Please draw the pointer for a 28 mm gauge. It is fixed on a hub with a 3.0 mm shank, 0.3 mm long, and turns through 351 degrees at most.

From the pointer's axis, the scale's fine ticks begin at 8.8 mm radius and its zero box at 7.6. The dial has a 5.4 mm hole in its middle that should not be seen. Two screw heads, 3.2 mm from the axis, end 0.35 mm behind the pointer's rear face. The window is 1.4 mm in front of that face.

A hairspring of only about 0.009 N·mm at zero steadies the shaft, and the gauge may hang at any angle, so the pointer's own weight must not disturb the reading. The dial is white. Quantity: 3,000 a year.

Weight is the issue, so the pointer is cut by laser from 0.3 mm aluminium, 5052-H32, which is stiff enough to stay flat. It is tumbled, then painted dark grey to stand out on white.

The blade tapers from 1.4 to 0.6 mm and ends at 8.8 mm, where the fine ticks begin. A 5.6 mm eye covers the dial's hole and surrounds the 3 mm bore.

Opposite the blade, a short tail widens to 3.65 mm and ends at 4.3 mm radius, well inside the zero box. It balances about two thirds of the blade. What remains is some 0.00008 N·mm, under 1% of the hairspring's torque, so a longer tail isn't worth having. The sheet's 0.3 mm matches the hub's shank and leaves 1.1 mm to the window.

CAD program (FreeCAD, mm):

```python
"""Pointer."""

import math

import FreeCAD as App
import Part
from FreeCAD import Vector

POINTER_T = 0.3
POINTER_L = 8.8
EYE_D, BLADE_W, POINT_W = 5.6, 1.4, 0.6
TAIL_L, TAIL_ROOT_W, TAIL_W = 4.3, 2.2, 3.8
HUB_SHANK_D = 3

point = POINTER_L - POINT_W / 2

# The tail's sides flare out to an end rounded about the hub
slope = (TAIL_W - TAIL_ROOT_W) / 2 / TAIL_L
root = TAIL_ROOT_W / 2
tail_x = (math.sqrt(TAIL_L**2 * (1 + slope**2) - root**2) - root * slope) / (1 + slope**2)
tail_y = root + slope * tail_x
tail_wire = Part.Wire([
    Part.makePolygon([Vector(-tail_x, -tail_y, 0), Vector(0, -root, 0),
                      Vector(0, root, 0), Vector(-tail_x, tail_y, 0)]),
    Part.Arc(Vector(-tail_x, tail_y, 0), Vector(-TAIL_L, 0, 0), Vector(-tail_x, -tail_y, 0)).toShape(),
])
tail = Part.Face(tail_wire).extrude(Vector(0, 0, POINTER_T))

eye = Part.makeCylinder(EYE_D / 2, POINTER_T)

# The blade tapers to a round point
blade_wire = Part.Wire([
    Part.makePolygon([Vector(point, POINT_W / 2, 0), Vector(0, BLADE_W / 2, 0),
                      Vector(0, -BLADE_W / 2, 0), Vector(point, -POINT_W / 2, 0)]),
    Part.Arc(Vector(point, -POINT_W / 2, 0), Vector(POINTER_L, 0, 0), Vector(point, POINT_W / 2, 0)).toShape(),
])
blade = Part.Face(blade_wire).extrude(Vector(0, 0, POINTER_T))

pointer = eye.multiFuse([tail, blade]).removeSplitter()
pointer = pointer.cut(Part.makeCylinder(HUB_SHANK_D / 2, POINTER_T + 2, Vector(0, 0, -1)))

result = pointer
Part.show(result)
```
